- Job: close the rear of a detector housing, which is hosed down daily and must reach IP66. It comes off for service.
- Housing: 130 x 230 mm outside, with 6 mm corner radii.
- Fixing points, from the middle of the opening: ten M5 threads, at x ±55 with y ±35 and ±105, and at x 0 with y ±105.
- Gasket: a sponge frame 17.5 mm wide and 6 mm thick. Spacers 8 mm across and 4 mm long, one at each screw, set how far it is pressed.
- The sponge pushes back with about 90 N a screw. The part must stay flat enough to press it evenly between screws.
- Each screw has a bonded seal, 10 mm across, under its head.
- 60 are needed a year.

The housing is one of the station's stainless parts, and nothing else is mounted on this one.

Evenness between screws decides the thickness. The longest pitch is 70 mm. Taken as a strip 18 mm wide with fixed ends, 2 mm steel bows (90/70) × 70⁴ / (384 × 200 000 × 12) = 0.03 mm. The sponge is pressed by 2 mm, so this does not matter.

A flat 2 mm sheet of 304 therefore does the job without a folded rim, which would hold water. It is cut by laser to the housing's own outline, 130 x 230 with 6 mm corners, so there is no ledge.

The ten holes are 5.5 mm. They let the M5 screws find their threads, yet stay well inside the 8 mm spacers below and the 10 mm seals above.

CAD program (CadQuery, mm):

```python
"""Head cover."""

import cadquery as cq

SHEET = 2
CLEAR = {3: 3.4, 4: 4.5, 5: 5.5, 6: 6.6, 8: 9}
HEAD_W = 130
HEAD_H = 230
HEAD_R = 6
COVER_SCREWS = [(x, z) for x in (-55, 55) for z in (-105, -35, 35, 105)] + [(0, -105), (0, 105)]
thickness = SHEET
hole = CLEAR[5]

plate = (
    cq.Workplane("XY")
    .rect(HEAD_W, HEAD_H)
    .extrude(thickness)
    .edges("|Z")
    .fillet(HEAD_R)
    .faces(">Z")
    .workplane(origin=(0, 0, thickness))
    .pushPoints(COVER_SCREWS)
    .hole(hole)
)

result = plate
```
